- Job: with one more of its kind, straps a sealed motor controller on top of a drone's arm.
- The arm is a carbon tube, 50 mm outside; its axis is the datum, y up.
- The controller weighs 0.32 kg and saddles the tube. Its lugs are 6 thick with their undersides at y = 16, and have 4.5 mm holes 31 to each side. The holes are open above for a driver.
- Its screws must be worked from above, in the field.
- Landing shocks of 4 g, and vibration from the rotor at 46 to 67 Hz.
- Spray and hosing.
- 3,200 a year.

The load is small: 0.32 kg at 4 g is 13 N. What counts is a steady grip on a carbon tube, and screws that work from above. So the threads are in the clamp itself. It is a half-round band with a post at each end, tapped M4 right through, and there is no nut to hold or drop.

I cut it by laser from 10 mm 6061-T6 plate and drill and tap it in a jig. Then it is anodised black, because bare aluminium corrodes against wet carbon. The 10 mm width spreads the grip along the tube and leaves 3 mm of metal each side of the thread. The band is 3 thick and follows the tube's lower half.

The posts are 13 high, over three thread diameters. They end at y = 15, 1 mm below the lugs, so tightening pulls band and controller on to the tube and the gap never closes first.

That holds only if the screws are tightened lightly. They pull 4.5 mm outside the middle of the band and bend it where the post begins: with 15 mm3 of section modulus and 30 mm2 of area, each newton makes 0.33 MPa. The 2 N m that an M4 usually gets is about 2,500 N, or 830 MPa, and 6061-T6 yields at about 276. So the screws get 0.4 N m, about 500 N each and 170 MPa, and medium threadlocker against the vibration. The two still press with 1,000 N, where the shock is 13 N.

The model, in FreeCAD:

```python
"""Controller clamp."""

from math import sqrt
import FreeCAD as App
import Part
from FreeCAD import Vector

TUBE_D = 50
CLAMP_T, CLAMP_BAND, CLAMP_POST, CLAMP_TOP = 10, 3, 11, 15
Y = Vector(0, 1, 0)
BOTH = (-1, 1)


def outline(runs):
    """A face inside runs of points (x, y): two for a line, three for an arc."""
    edges = []
    for run in runs:
        points = [Vector(x, y, 0) for x, y in run]
        curve = Part.Arc(*points) if len(points) == 3 else Part.LineSegment(*points)
        edges.append(curve.toShape())
    return Part.Face(Part.Wire(edges))


def clamp_outline(d):
    """A U round the tube, with a post for a screw on each side."""
    r, out, ear = d / 2, d / 2 + CLAMP_BAND, 2
    post = r + CLAMP_POST
    corner = 1
    mid = corner * (1 - sqrt(0.5))
    right = [
        [(out, 0), (out, ear - corner)],
        [(out, ear - corner), (out + mid, ear - mid), (out + corner, ear)],
        [(out + corner, ear), (post - corner, ear)],
        [(post - corner, ear), (post - mid, ear + mid), (post, ear + corner)],
        [(post, ear + corner), (post, CLAMP_TOP - corner)],
        [(post, CLAMP_TOP - corner), (post - mid, CLAMP_TOP - mid), (post - corner, CLAMP_TOP)],
        [(post - corner, CLAMP_TOP), (r, CLAMP_TOP)],
        [(r, CLAMP_TOP), (r, 0)],
    ]
    left = [[(-x, y) for x, y in run[::-1]] for run in right[::-1]]
    inner = [(r, 0), (0, -r), (-r, 0)]
    outer = [(-out, 0), (0, -out), (out, 0)]
    return outline([*right, inner, *left, outer])


def drill(shape, holes, size, depth):
    """Threads are plain, at their major diameter."""
    for at in holes:
        shape = shape.cut(Part.makeCylinder(size / 2, depth + 0.5, at + Y * 0.5, -Y))
    return shape.removeSplitter()


ESC_POST = TUBE_D / 2 + 6
ESC_CLAMP_HOLES = [Vector(side * ESC_POST, CLAMP_TOP, 0) for side in BOTH]

profile = clamp_outline(TUBE_D)
profile.translate(Vector(0, 0, -CLAMP_T / 2))
clamp = profile.extrude(Vector(0, 0, CLAMP_T))
clamp = drill(clamp, ESC_CLAMP_HOLES, 4, CLAMP_TOP - 1)

result = clamp
Part.show(result)
```
